We need the female contact for the phases and neutral in a car charger's Type 2 socket. It grips a 6 mm plug pin and passes 32 A to a 6 mm² stranded wire.

Datum: the retainer's face behind the contact's collar, z toward the plug; mm.

- Pin: its tip stops at z 8.5.
- Sequence: earth's contact begins at z 28 and the pilots' at z 17. This one must make clearly between them.
- Socket: a 10.4 bore with its floor at z 5.2, sealed by an 8 × 1.5 O-ring on the contact. Beyond it the room is at least 8.3 across, up to z 28.
- Retainer: a hole of 6.0 from z 0 to −5.6, which the wire end passes.
- Spring ring: 7.2 inside, 0.2 thick, 3 wide, clasping the contact near its mouth.

All seven contacts together may take 100 N to plug in, so allow 14 N here. The well gets damp. Quantity: 160,000 a year.

One part has to grip, conduct, seal and hold a wire, all on one axis, so I turn it from bar. CuCr1Zr conducts well and stays springy when warm; 5 µm of silver keeps the contact resistance low.

The mouth is at z 25, 3 mm after earth and 8 mm before the pilots. Two crossed slits, 18 mm deep, make four fingers. They bore 5.9 mm at the mouth, so a 6 mm pin spreads them. Behind that the bore opens to 6.2 mm until past the pin's tip, which keeps the grip at the mouth. At an estimated 5 N a finger and a friction of 0.4, plugging takes 4 × 5 × 0.4 = 8 N, to be tested.

The thinnest section lies under the spring ring's groove: π/4 × (7.2² − 6.2²) less the slits is 9.3 mm², or 3.4 A/mm².

The 10 mm collar is 5 mm long and floats by 0.2 mm. Its groove, 8 mm across, gives the O-ring 20% squeeze. Pin bore and 3.6 mm wire bore are both blind, so no water passes through the middle.

The model, in CadQuery:

```python
"""Power sleeve."""

from math import radians, tan
import cadquery as cq

GLAND_W = 1.3
POWER_SLEEVE = dict(length=25, grip=5.9, land=2.5, bore=6.2, fingers=7.6, outside=8, collar=10, barrel=5.6, wire=3.6,
                    slit=0.6, slit_l=18, cord=1.5, clip=0.2)
DRILL_POINT = 0.5 / tan(radians(70))
COLLAR_L, GLAND_Z, BARREL_L, WIRE_L = 5, 1.5, 7, 8  # the O-ring lies in a groove of the collar
BORE_Z, RELIEF_Z, SLEEVE_LEAD, RING_LEAD = 5, 8, 0.3, 0.2  # the relief goes past the pins' tips
CLIP_W = 3
CLIP_SETBACK = 4


def groove(outer, inner, z, width):
    """A ring to cut from a round part, down to the inner diameter."""
    return cq.Workplane("XY", origin=(0, 0, z)).circle(outer / 2 + 1).circle(inner / 2).extrude(width)


def make_sleeve(length, grip, land, bore, fingers, outside, collar, barrel, wire, slit, slit_l, cord, clip):
    """Four thin fingers, drawn unbent, spring open over the pin; a chamfer leads the O-ring over the collar; the wire goes into the barrel. The collar stands on z = 0."""
    sleeve = (
        cq.Workplane("XZ")
        .polyline([(0, WIRE_L - BARREL_L + wire * DRILL_POINT), (wire / 2, WIRE_L - BARREL_L), (wire / 2, -BARREL_L), (barrel / 2, -BARREL_L),
                   (barrel / 2, 0), (collar / 2, 0), (collar / 2, COLLAR_L - 0.6), (collar / 2 - RING_LEAD, COLLAR_L),
                   (fingers / 2, COLLAR_L), (fingers / 2, length - 0.6), (fingers / 2 - RING_LEAD, length),
                   (grip / 2 + SLEEVE_LEAD, length), (grip / 2, length - SLEEVE_LEAD), (grip / 2, length - land), (bore / 2, length - land - 1),
                   (bore / 2, RELIEF_Z), (grip / 2, RELIEF_Z - 0.8), (grip / 2, BORE_Z), (0, BORE_Z - grip * DRILL_POINT)])
        .close()
        .revolve(360, (0, 0, 0), (0, 1, 0))
    )
    sleeve = sleeve.cut(groove(collar, outside, GLAND_Z, GLAND_W * cord))
    sleeve = sleeve.cut(groove(fingers, fingers - 2 * clip, length - CLIP_SETBACK, CLIP_W + 0.1))
    slot = cq.Workplane("XY", origin=(0, 0, length)).box(collar, slit, 2 * slit_l)
    return sleeve.cut(slot).cut(slot.rotate((0, 0, 0), (0, 0, 1), 90))


result = make_sleeve(**POWER_SLEEVE)
```
